Background: the middle reduction in a robot's wheel gearbox, greased and closed. Heights are measured from the case's lower thrust face.

- Turns freely on a fixed 2 mm steel pin, between thrust faces 10.5 mm apart.
- Driven by an acetal pinion: module 0.6, 14 teeth, profile shift +0.3, 21 mm away, at heights 3.6 to 10.4 mm. Ratio 4:1.
- Drives an acetal gear: module 0.8, 48 teeth, shift −0.3, 24 mm away, at heights 0.1 to 5.9 mm. Ratio 4:1. That gear's hub, 10 mm across, rises to 8.8 mm.
- Pressure angle 20 degrees.
- Output torque at the driven gear: 0.37 N m rated, 1 N m at a stall.
- It is dropped over the standing pin by hand.
- 4,000 a year.

Both ratios and centre distances fix the teeth: 56 of module 0.6 above, 12 of module 0.8 below. Twelve teeth at 20 degrees would be undercut. A shift of (17 − 12)/17 = 0.29 avoids that, so the pinion has +0.3; the large gear has −0.3 to match its driver.

At a stall the pinion carries 1/4 N m on a 4.8 mm radius, or 52 N. With a form factor of about 0.3 that is 52/(5.8 x 0.8 x 0.3) = 37 MPa, and 14 MPa at rated torque. The stall figure is high for moist nylon and needs a life test. It also presumes rounded roots, and nylon cracks first at sharp ones, so the pinion's roots have a radius of 0.3 mm and the large gear's 0.2 mm. The mates' tips clear both. The pinion's flanks are drawn as arcs, up to 0.03 mm off the involute; the mould must follow the involute. PA6 is chosen because both mates are acetal, and unlike plastics wear less on each other.

Both gears are moulded as one piece, 10.3 mm long, so no joint carries torque. The large gear starts 0.5 mm above the driven gear. A ring recess 1.8 mm deep thins its web to 2.2 mm. The bore is 2.15 mm, with a lead-in at the end that meets the pin.

CAD program (CadQuery, mm):

```python
"""Second gear. The case's lower thrust face lies at z = 2.5."""

import math
import cadquery as cq

WHEEL_2 = (0.6, 56, -0.3)
PINION_2 = (0.8, 12, 0.3)
WHEEL_ROOT_R, PINION_ROOT_R = 0.2, 0.3  # nylon cracks first at sharp roots
BACKLASH, PRESSURE = 0.12, 20
GEAR_LO = 2.6
GEAR_HI = 12.9
PIN_BORE = 2.15


def polar(r, angle):
    return r * math.cos(math.radians(angle)), r * math.sin(math.radians(angle))


def teeth(module, count, shift, root_r):
    """A spur gear with a tooth on +x. Each flank is one arc, close to the involute; the roots are rounded by root_r."""
    pressure, pitch = math.radians(PRESSURE), module * count / 2
    base, tip, root = pitch * math.cos(pressure), pitch + module * (1 + shift), pitch - module * (1.25 - shift)
    involute = lambda a: math.tan(a) - a
    width = module * (math.pi / 2 + 2 * shift * math.tan(pressure)) - BACKLASH / 2
    half = lambda r: math.degrees(width / 2 / pitch + involute(pressure) - involute(math.acos(min(base / r, 1))))
    flank = (root, (max(root, base) + tip) / 2, tip)
    profile = cq.Workplane("XY")
    for k in range(count):
        rising, falling = ([polar(r, 360 * k / count + side * half(r)) for r in flank] for side in (-1, 1))
        profile = profile.lineTo(*rising[0]) if k else profile.moveTo(*rising[0])
        profile = (
            profile.threePointArc(rising[1], rising[2])
            .lineTo(*falling[2])
            .threePointArc(falling[1], falling[0])
        )
    face = cq.Face.makeFromWires(profile.close().val())
    return face.fillet2D(root_r, [v for v in face.Vertices() if math.hypot(v.X, v.Y) < pitch])


def pin_bore():
    """The bore for the pin, with a chamfer at its lower mouth."""
    r, size = PIN_BORE / 2, 0.6
    return (
        cq.Workplane("XZ")
        .polyline([
            (0, GEAR_LO),
            (r + size / 2, GEAR_LO),
            (r, GEAR_LO + size),
            (r, GEAR_HI),
            (0, GEAR_HI),
        ])
        .close()
        .revolve(360, (0, 0), (0, 1))
    )


step = GEAR_HI - 4
wheel = cq.Workplane(obj=teeth(*WHEEL_2, WHEEL_ROOT_R)).extrude(GEAR_HI - step).translate((0, 0, step))
recess = cq.Workplane("XY", origin=(0, 0, GEAR_HI)).circle(28 / 2).circle(8 / 2).extrude(-1.8)
pinion = cq.Workplane(obj=teeth(*PINION_2, PINION_ROOT_R)).extrude(step - GEAR_LO).translate((0, 0, GEAR_LO))

result = wheel.cut(recess).union(pinion).cut(pin_bore())
```
